During a power cut a fitter shifts a hydraulic valve by pushing a rod against this pin, which moves the solenoid's armature. Positions are in mm from the inner floor of the solenoid's end plug; outward is positive.

- The plug has a 6 mm hole from 0 to 13.7, flared to 7 at the floor over the first 0.9.
- The armature's rear face is at -5.3 at rest and must be pushed to -7.8. It also moves back by itself to -2.8, and the pin must leave it free to do so.
- Oil behind the pin surges to 105 bar. It must neither leak nor drive the pin out.
- A bought O-ring, 3.1 x 1.6, is to be used.
- Push force under 50 N without oil pressure, of which the armature's return spring takes 15 N.
- On release, the spring still gives 11 N and must move the pin back with the armature.
- 40,000 a year.

The pin has to be trapped from the inside, so it is a plain turned shank with a head. Free-cutting brass C360 suits the lathe and runs well in a steel hole.

The head is 8.5 mm in diameter and 2 mm thick, wider than the 7 mm flare. At 105 bar the oil pushes with 10.5 × 28.3 = 297 N, which shears the head at only 8 MPa. The head's face lies at -2 mm, clear of the armature's rearmost position by 0.8 mm. Full travel is 5.8 mm.

The shank is 5.95 mm and ends flush with the plug. Its groove, 2 mm wide and 3.2 mm in diameter, lies at 9 to 11 mm. Pushed fully in, it is still at 3.2 mm, beyond the flare, so the ring never leaves its bore.

The groove squeezes the 1.6 mm cord to 1.4 mm, or 12.5%. This is deliberately light: drag is estimated at 8 N, below the spring's 11 N, and is to be tested.

CAD program (CadQuery, mm):

```python
"""Override pin. z runs outward from the head's inner face, which lies 2 mm inward of the plug's floor."""

import cadquery as cq

STROKE = 2.5
TUBE_L = 19
POLE_X = 22
POLE_L = 32
SPIGOT_L = 12
ARMATURE_X = POLE_X + POLE_L + STROKE
ARMATURE_L = 21
IDLE = STROKE + 0.8  # room behind the armature at rest: its own way back, and 0.8 clear
OVERRIDE_X, OVERRIDE_HOLE, HEAD_D, HEAD_T = ARMATURE_X + ARMATURE_L + IDLE, 6, 8.5, 2
PLUG_X, PLUG_L = POLE_X + POLE_L - SPIGOT_L + TUBE_L, 35.5
OVERRIDE_D, OVERRIDE_L = OVERRIDE_HOLE - 0.05, PLUG_X + PLUG_L - OVERRIDE_X
SEAL_Z, SEAL_W, SEAL_D = 11, 2, 3.2  # a light squeeze, so that the armature's return spring moves the pin back


def turned(*points):
    """Revolves a half section of (radius, z) points about z."""
    return cq.Workplane("XZ").polyline(points).close().revolve(360, (0, 0, 0), (0, 1, 0))


r = OVERRIDE_D / 2
pin = turned((0, 0), (HEAD_D / 2, 0), (HEAD_D / 2, HEAD_T), (r, HEAD_T), (r, SEAL_Z), (SEAL_D / 2, SEAL_Z), (SEAL_D / 2, SEAL_Z + SEAL_W),
             (r, SEAL_Z + SEAL_W), (r, OVERRIDE_L - 0.4), (r - 0.4, OVERRIDE_L), (0, OVERRIDE_L))

result = pin
```
